Under the hub of a 120 g classroom quadcopter hangs a holder for the battery and a downward-looking sensor board. Origin: craft centre at floor level; y forward, z up.

- Battery: pouch of 25 × 7.5 × 47 mm, leads at its front. Pupils change it from the front without tools. Allow 0.9 mm for swelling upward.
- Hub: underside at z = 26, with a 16.2 mm ring down to z = 23.4 in the middle. Four posts, 3.3 mm at their ends, stop at z = 16.7 at x, y = ±17, and take 1.7 mm screws from below.
- Sensor board: 24 × 22 mm, centred at (0, 15.5), upper face at z = 10. Holes for 1.4 mm screws at (-9, 7.5), (-9, 23.5) and (9, 23.5). Its lens ends at z = 5.
- In a flat fall the centre sags. The arms yield at about 3.3 mm, and neither they nor the lens may take the blow.
- 10,000 a year.

A pouch must be held without being squeezed, so the bay has 0.5 mm of play across and along, and 0.9 mm above. A roof at the rear and two ramped lips near the front keep the battery down. The mouth flares, and the side walls end about 7 mm short of the battery's front, so fingers can pinch it.

ABS suits the latch, a tongue 11 mm wide and 2.2 mm thick cut free in the floor. Its barb must drop 1.7 mm at 23.6 mm from the root, a strain of 1.5 × 2.2 × 1.7 / 23.6² = 1.0%. A peg lands on the sensor board after 2 mm and stops overbending.

Across the underside runs a keel down to z = 3. It lands before the arms yield and 2 mm before the lens, and two stays back it.

The mould's core reaches up through the floor to form roof and lips. One slide forms the oval rear window.

The part in FreeCAD (millimetres):

```python
"""Battery holder."""

import FreeCAD as App
import Part
from FreeCAD import Vector
from math import cos, hypot, radians, sin, tan

WALL = 1.0
DRAFT = 0.8
LEAD_IN = 0.3
ROOT_R = 0.4  # in moulded inside corners
PLAY = 0.2  # between mouldings that slide together
FRAME_PILOT_D = 1.35
FRAME_CLEAR_D = 1.9
SMALL_PILOT_D = 1.1
ROTORS = [("front right", 45, 1), ("front left", 135, -1), ("rear left", 225, 1), ("rear right", 315, -1)]
HUB_Z = 26
POST_D, POST_R = 3.6, 24
CELL_W, CELL_T, CELL_L = 25, 7.5, 47
CELL_PLAY, CELL_SWELL = 0.5, 0.9  # across and along; above
HOLDER_Z, HOLDER_TOP, HOLDER_REAR, HOLDER_FRONT = 14, 25.5, -21.5, 25.5
CELL_Z, CELL_Y = HOLDER_Z + WALL, HOLDER_REAR + 1.2
ROOF_Z, ROOF_END, NOSE_END, NOSE_Z = CELL_Z + CELL_T + CELL_SWELL, -9, -19, 14.9
HOLDER_W, ROOF_T = CELL_W + CELL_PLAY + 3, 1.2
MOUTH_Y, MOUTH_FLARE = (16.5, 19.5), 1  # the side walls flare and end here, and leave the cell's end to be pinched
OVAL, OVAL_Z = (22.4, 5.2), 18.8
EAR_D, EAR_H, EAR_PILOT, EAR_SINK_D, EAR_SINK = 5.6, 3.6, 0.9, 3.6, 1.6
POST_Z = HOLDER_Z + EAR_H - EAR_PILOT
LATCH_W, LATCH_T, LATCH_ROOT, LATCH_SLOT = 11, 2.2, 3.6, 1.2  # 3 N on its tab frees the cell
BARB_H, BARB_L, TAB_L = 1.7, 4, 8.5  # the thumb tab reaches past the barb
LATCH_TRAVEL, LATCH_STOP_D, LATCH_STOP_Y = 2, 1.6, 25.2  # until its peg lands on the sensor board
LIP_X, LIP_Y, LIP_T, LIP_RAMP = 10.2, (10.5, 15.5), 2.1, (3, 1.2)  # two lips keep the cell from tilting over the barb
BARB_Y = CELL_Y + CELL_L + CELL_PLAY
KEEL_Z, KEEL_T, KEEL_FOOT, KEEL_STAY = 3, 1.4, 12, 7  # it meets the floor 2 before the lens does, and before the arms yield
SENSOR_AT = (0, 15.5)
SENSOR_STAND = 4
SENSOR_HOLES = [(9, -8), (9, 8), (-9, 8)]  # in the board's own frame, which lies face down


def lean(height):
    """How far a drafted wall leans over that height."""
    return height * tan(radians(DRAFT))


def polar(r, angle):
    return r * cos(radians(angle)), r * sin(radians(angle))


def prism(points, along):
    """A polygon, extruded along a vector."""
    return Part.Face(Part.makePolygon(points + points[:1])).extrude(along)


def peg(d, z0, z1, at=(0, 0)):
    """A drafted round boss or cored hole, d across at z0, that narrows toward z1."""
    height = abs(z1 - z0)
    return Part.makeCone(d / 2, d / 2 - lean(height), height, Vector(*at, z0), Vector(0, 0, z1 - z0))


def slab(x, y, z0, z1):
    """A drafted block or pocket over the ranges x and y at z0, that narrows toward z1."""
    height = abs(z1 - z0)
    inset = lean(height)
    a, b = (x[1] - x[0]) / 2, (y[1] - y[0]) / 2
    # A wedge narrows along its y axis, which is then turned up or down
    block = Part.makeWedge(-a, 0, -b, inset - b, inset - a, a, height, b, b - inset, a - inset)
    block.rotate(Vector(0, 0, 0), Vector(1, 0, 0), 90 if z1 > z0 else -90)
    block.translate(Vector(sum(x) / 2, sum(y) / 2, z0))
    return block


def round_along_y(room, z):
    """Rounds the two edges of a slab that run along y at that height."""
    edges = [e for e in room.Edges if abs(e.CenterOfMass.z - z) < 0.01 and abs(e.CenterOfMass.x) > 1]
    return room.makeFillet(ROOT_R, edges)


def seat(d, mouth, floor, at=(0, 0)):
    """The room of a round seat along z, with a lead-in at its mouth."""
    base, along = Vector(*at, mouth), Vector(0, 0, floor - mouth)
    room = Part.makeCylinder(d / 2, abs(floor - mouth), base, along)
    return room.fuse(Part.makeCone(d / 2 + LEAD_IN / 2, d / 2, LEAD_IN, base, along))


def pilot(mouth, floor, at, size=FRAME_PILOT_D):
    """The cored hole for a thread-forming screw: drafted, at the pilot's size halfway down, with a lead-in."""
    d = size + lean(abs(floor - mouth))
    lead_in = Part.makeCone(d / 2 + LEAD_IN / 2, d / 2 - 0.1, 2 * LEAD_IN, Vector(*at, mouth), Vector(0, 0, floor - mouth))
    return peg(d, mouth, floor, at).fuse(lead_in)


def holder_rear_room():
    """Under the roof, open downward."""
    half = (CELL_W + CELL_PLAY) / 2 + lean(ROOF_Z - HOLDER_Z)
    room = slab((-half, half), (CELL_Y - lean(ROOF_Z - HOLDER_Z), ROOF_END + 0.3), HOLDER_Z, ROOF_Z)
    return round_along_y(room, ROOF_Z)


def lip_rooms():
    """Under the two lips, open downward through the floor."""
    wall = (CELL_W + CELL_PLAY) / 2 + 2 * lean(HOLDER_TOP - HOLDER_Z)
    return [slab(sorted((side * (LIP_X - 0.3), side * wall)), (LIP_Y[0] - 0.3, LIP_Y[1] + 0.3), HOLDER_Z, ROOF_Z + LIP_RAMP[1] + 0.2) for side in (1, -1)]


def mouth(half, end, z0, z1):
    """A drafted block or pocket that flares from this half width toward the front, up to y = end."""
    slope = MOUTH_FLARE / (MOUTH_Y[1] - MOUTH_Y[0])
    sections = []
    for z, inset in ((z0, 0), (z1, lean(abs(z1 - z0)))):
        rear, front = MOUTH_Y[0] + inset, end - inset
        narrow, wide = [half + slope * (y - MOUTH_Y[0]) - inset * hypot(1, slope) for y in (rear, front)]
        corners = [Vector(narrow, rear, z), Vector(wide, front, z), Vector(-wide, front, z), Vector(-narrow, rear, z)]
        sections.append(Part.makePolygon(corners + corners[:1]))
    return Part.makeLoft(sections, True, True)


def keel():
    """A rib across the underside, at the latch's root, with two stays behind it."""
    half, rear, foot = HOLDER_W / 2 - 0.2, LATCH_ROOT - KEEL_T, KEEL_FOOT / 2
    # The rib's ends slope from its foot to 2 below the floor
    top = foot + (half - foot) * (HOLDER_Z - KEEL_Z) / (HOLDER_Z - KEEL_Z - 2)
    outline = prism([Vector(-foot, rear - 1, KEEL_Z), Vector(foot, rear - 1, KEEL_Z),
                     Vector(top, rear - 1, HOLDER_Z), Vector(-top, rear - 1, HOLDER_Z)], Vector(0, KEEL_T + 2, 0))
    rib = slab((-half, half), (rear, LATCH_ROOT), HOLDER_Z, KEEL_Z).common(outline)
    for x in (-LATCH_W / 3, LATCH_W / 3):
        stay = slab((x - 0.6, x + 0.6), (rear - KEEL_STAY, rear + 0.5), HOLDER_Z, HOLDER_Z - KEEL_STAY)
        back, front = rear - KEEL_STAY - 1.2 * 0.5, rear - KEEL_STAY + 1.2 * (KEEL_STAY - 0.5)
        slope = prism([Vector(x - 1, back, HOLDER_Z), Vector(x - 1, front, HOLDER_Z - KEEL_STAY), Vector(x - 1, front, HOLDER_Z)], Vector(2, 0, 0))
        rib = rib.fuse(stay.common(slope))
    return rib


def sensor_bosses():
    return [(SENSOR_AT[0] - x, SENSOR_AT[1] + y) for x, y in SENSOR_HOLES]


half, bay = HOLDER_W / 2, (CELL_W + CELL_PLAY) / 2 + lean(HOLDER_TOP - CELL_Z)

# Tray with a roofed nose
holder = slab((-half, half), (HOLDER_REAR, HOLDER_FRONT), HOLDER_Z, HOLDER_TOP)
holder = holder.makeChamfer(WALL, [e for e in holder.Edges if e.BoundBox.ZLength > 5 and e.CenterOfMass.y < 0])
holder = holder.cut(Part.makeBox(2 * HOLDER_W, 10, 5, Vector(-HOLDER_W, NOSE_END - 10, ROOF_Z + ROOF_T)))
holder = holder.cut(Part.makeBox(2 * HOLDER_W, 10, 5, Vector(-HOLDER_W, NOSE_END - 10, NOSE_Z - 5)))

# Flared mouth; in front of it only the floor goes on
holder = holder.fuse(mouth(half - 0.05, MOUTH_Y[1] + 0.5, HOLDER_Z, HOLDER_TOP))
holder = holder.cut(slab((-HOLDER_W, HOLDER_W), (MOUTH_Y[1], HOLDER_FRONT + 5), HOLDER_TOP, CELL_Z))

# Ears for the hub's posts, each tied to the side wall
for _, angle, _ in ROTORS:
    x, y = polar(POST_R, angle)
    holder = holder.fuse(peg(EAR_D, HOLDER_Z, HOLDER_Z + EAR_H, (x, y)))
    holder = holder.fuse(Part.makeBox(2, 2, EAR_H - EAR_PILOT, Vector((half + 0.3) * x / abs(x) - 1, y - 1, HOLDER_Z)))
    holder = holder.cut(seat(POST_D - 2 * lean(HUB_Z - POST_Z) + PLAY, HOLDER_Z + EAR_H, POST_Z, (x, y)))
    holder = holder.cut(Part.makeCylinder(EAR_SINK_D / 2, EAR_SINK, Vector(x, y, HOLDER_Z)))
    holder = holder.cut(Part.makeCylinder(FRAME_CLEAR_D / 2, EAR_H, Vector(x, y, HOLDER_Z)))

# Bay
room = slab((-bay, bay), (ROOF_END - 0.3, HOLDER_FRONT + 5), HOLDER_TOP, CELL_Z)
holder = holder.cut(round_along_y(room, CELL_Z))
holder = holder.cut(mouth(bay - 0.1, MOUTH_Y[1] + 1, HOLDER_TOP, CELL_Z))
holder = holder.cut(Part.makeBox(2 * bay, 2 * CELL_L, 5, Vector(-bay, -CELL_L, ROOF_Z + ROOF_T)))
holder = holder.cut(holder_rear_room())
centre = Vector(0, CELL_Y + 0.5, OVAL_Z)
oval = Part.Ellipse(centre + Vector(OVAL[0] / 2, 0, 0), centre + Vector(0, 0, OVAL[1] / 2), centre)
holder = holder.cut(Part.Face(Part.Wire(oval.toShape())).extrude(Vector(0, -3, 0)))
for room in lip_rooms():
    holder = holder.cut(room)
back, front = LIP_Y
for x in (LIP_X, -bay - 0.5):
    lip = [Vector(x, back, ROOF_Z), Vector(x, front - LIP_RAMP[0], ROOF_Z), Vector(x, front, ROOF_Z + LIP_RAMP[1]),
           Vector(x, front, ROOF_Z + LIP_T), Vector(x, back, ROOF_Z + LIP_T)]
    holder = holder.fuse(prism(lip, Vector(bay + 0.5 - LIP_X, 0, 0)))

# Latch: a thick tongue in the floor, whose barb catches the cell's front end
for side in (-1, 1):
    x, r = side * (LATCH_W + LATCH_SLOT) / 2, LATCH_SLOT / 2
    left, right = Vector(x - r, LATCH_ROOT + r, HOLDER_Z), Vector(x + r, LATCH_ROOT + r, HOLDER_Z)
    end = Part.Arc(left, Vector(x, LATCH_ROOT, HOLDER_Z), right).toShape()
    sides = Part.makePolygon([right, Vector(x + r, LATCH_ROOT + CELL_L, HOLDER_Z), Vector(x - r, LATCH_ROOT + CELL_L, HOLDER_Z), left])
    holder = holder.cut(Part.Face(Part.Wire([end] + sides.Edges)).extrude(Vector(0, 0, WALL)))
root, under, tab = LATCH_ROOT - KEEL_T / 2, CELL_Z - LATCH_T, CELL_Z - 0.4
latch = [(root, under), (BARB_Y + TAB_L, under), (BARB_Y + TAB_L, tab), (BARB_Y + BARB_L, tab), (BARB_Y + 0.6, CELL_Z + BARB_H),
         (BARB_Y, CELL_Z + BARB_H), (BARB_Y, CELL_Z), (root, CELL_Z)]
holder = holder.fuse(prism([Vector(-LATCH_W / 2, y, z) for y, z in latch], Vector(LATCH_W, 0, 0)))
holder = holder.fuse(peg(LATCH_STOP_D, under, HOLDER_Z - SENSOR_STAND + LATCH_TRAVEL, (0, LATCH_STOP_Y)))

# Keel, under the centre of mass and just behind the sensors
holder = holder.fuse(keel())

# Bosses for the sensor board
for at in sensor_bosses():
    holder = holder.fuse(peg(POST_D, HOLDER_Z, HOLDER_Z - SENSOR_STAND, at))
    holder = holder.cut(pilot(HOLDER_Z - SENSOR_STAND, HOLDER_Z, at, SMALL_PILOT_D))

result = holder.removeSplitter()
Part.show(result)
```
